- Insulating handle round the rear of a welding torch's plug, and the anchor for the cable's bend sleeve.
- Datum: the plug's contact face; distances run back toward the cable.
- Core: live brass, 27 mm across from 6 to 43 mm, with a radial M5 thread at 38 mm.
- Ring nut: slides back until its web is 14 mm from the datum; its skirt, 41.4 to 42 mm inside, then reaches 36.8 mm.
- Cable: 15 mm across, with two trigger wires beside it behind the core.
- Bend sleeve: soft, 34 mm flange, 2.5 mm thick, with two opposite lugs 6 mm wide and 36.8 mm across.
- Held in the hand to plug in and pull out; dropped on floors.
- 3,000 a year.

The housing starts 14 mm back, right where the ring nut stops, so no live brass shows. It is 32 mm across there and 40 mm from 35 mm on, which lets the nut's skirt slide over it with 1 mm of play.

Inside, a 27.15 mm bore fits the core. Further back three ribs and a pad steady it. The M5 screw goes through the pad with its head sunk in a pocket, and has to be nylon because the core is live.

Past 35 mm the bore opens from 31.6 to 33.8 mm. This gives the trigger wires room and lets the mould's core draw out at the rear. Two windows near the end catch the sleeve's lugs, so the sleeve needs no screw.

Glass-filled nylon stands the knocks. Three rows of eight flats keep the 136 mm long handle from slipping; they leave at least 1.8 mm of wall.

The model, in FreeCAD:

```python
"""Plug housing. The origin lies on the plug's contact face; z points away from the cable, so the brief's distances are negative here."""

import FreeCAD as App
import Part
from FreeCAD import Vector
from math import radians, tan

Z = Vector(0, 0, 1)


def rounded_rectangle(length, width, radius, z):
    """A centred wire at height z."""
    x, y = length / 2 - radius, width / 2 - radius
    corners = ((x, y, 0), (-x, y, 90), (-x, -y, 180), (x, -y, 270))
    arcs = [Part.makeCircle(radius, Vector(cx, cy, z), Z, a, a + 90) for cx, cy, a in corners]
    edges = []
    for arc, following in zip(arcs, arcs[1:] + arcs[:1]):
        edges += [arc, Part.makeLine(arc.Vertexes[-1].Point, following.Vertexes[0].Point)]
    return Part.Wire(edges)


def pad(plane, length, width, radius, depth, draft=0):
    """A rounded rectangle on the plane that narrows over the depth by the draft."""
    less = abs(depth) * tan(radians(draft))
    base = rounded_rectangle(length, width, radius, 0)
    end = rounded_rectangle(length - 2 * less, width - 2 * less, max(radius - less, 0.3), depth)
    solid = Part.makeLoft([base, end], True, True)
    solid.Placement = plane
    return solid


def turned(*profile):
    """Revolves (diameter, z) points about z."""
    points = [Vector(d / 2, 0, z) for d, z in profile]
    return Part.Face(Part.makePolygon(points + points[:1])).revolve(Vector(), Z, 360)


PLUG_BACK = -43
PLUG_SEAT = 27
PLUG_SCREW = Vector(0, PLUG_SEAT / 2, -38)  # it holds the housing, and is nylon because the core is live
HOUSING_Z, HOUSING_FLATS = (-14, -150), ((-38, -68), (-73, -103), (-108, -138))
HOUSING_BORE = [(PLUG_SEAT + 0.15, HOUSING_Z[0]), (PLUG_SEAT + 0.15, -26), (27.6, -29), (31.6, -35), (33.8, HOUSING_Z[1])]


def housing_room():
    """Three ribs and the screw's pad steady the housing on the core."""
    plane = App.Placement(Vector(0, 15, -26), App.Rotation())
    ribs = pad(plane, 15, 10, 0.5, PLUG_BACK - 3 + 26, 1)
    rib = pad(plane, 2, 10, 0.5, PLUG_BACK + 26, 1)
    ribs = ribs.multiFuse([rib.rotated(Vector(), Z, a) for a in (90, 180, 270)])
    d, top, bottom = HOUSING_BORE[0][0] + 0.1, -25, PLUG_BACK - 4
    wide = d + 2 * (top - bottom) * tan(radians(0.5))
    ribs = ribs.cut(turned((0, top), (d, top), (wide, bottom), (0, bottom)))
    return turned((0, HOUSING_Z[0]), *HOUSING_BORE, (0, HOUSING_Z[1])).cut(ribs)


z0, z1 = HOUSING_Z
Y = Vector(0, 1, 0)
housing = turned((0, z0), (0, z1), (38, z1), (40, z1 + 2), (40, -35), (32, -28), (32, z0))
housing = housing.cut(housing_room())
housing = housing.cut(Part.makeCylinder(5.3 / 2, 4, PLUG_SCREW - Y, Y))
housing = housing.cut(Part.makeCone(10.6 / 2, 10.6 / 2 + 5.5 * tan(radians(1)), 5.5, PLUG_SCREW + Y * 2.5, Y))
for a, b in HOUSING_FLATS:
    points = [Vector(x, -10, z) for x, z in ((21, a + 1), (18.6, a - 1.5), (18.6, b + 1.5), (21, b - 1))]
    flat = Part.Face(Part.makePolygon(points + points[:1])).extrude(Vector(0, 20, 0))
    for i in range(8):
        housing = housing.cut(flat.rotated(Vector(), Z, 22.5 + 45 * i))
for side in (1, -1):  # windows for the sleeve's lugs
    plane = App.Placement(Vector(0, -15 * side, z1 + 4.25), App.Rotation(Vector(1, 0, 0), 90))
    housing = housing.cut(pad(plane, 6.8, 2.9, 0.3, 6 * side, -1))

result = housing
Part.show(result)
```
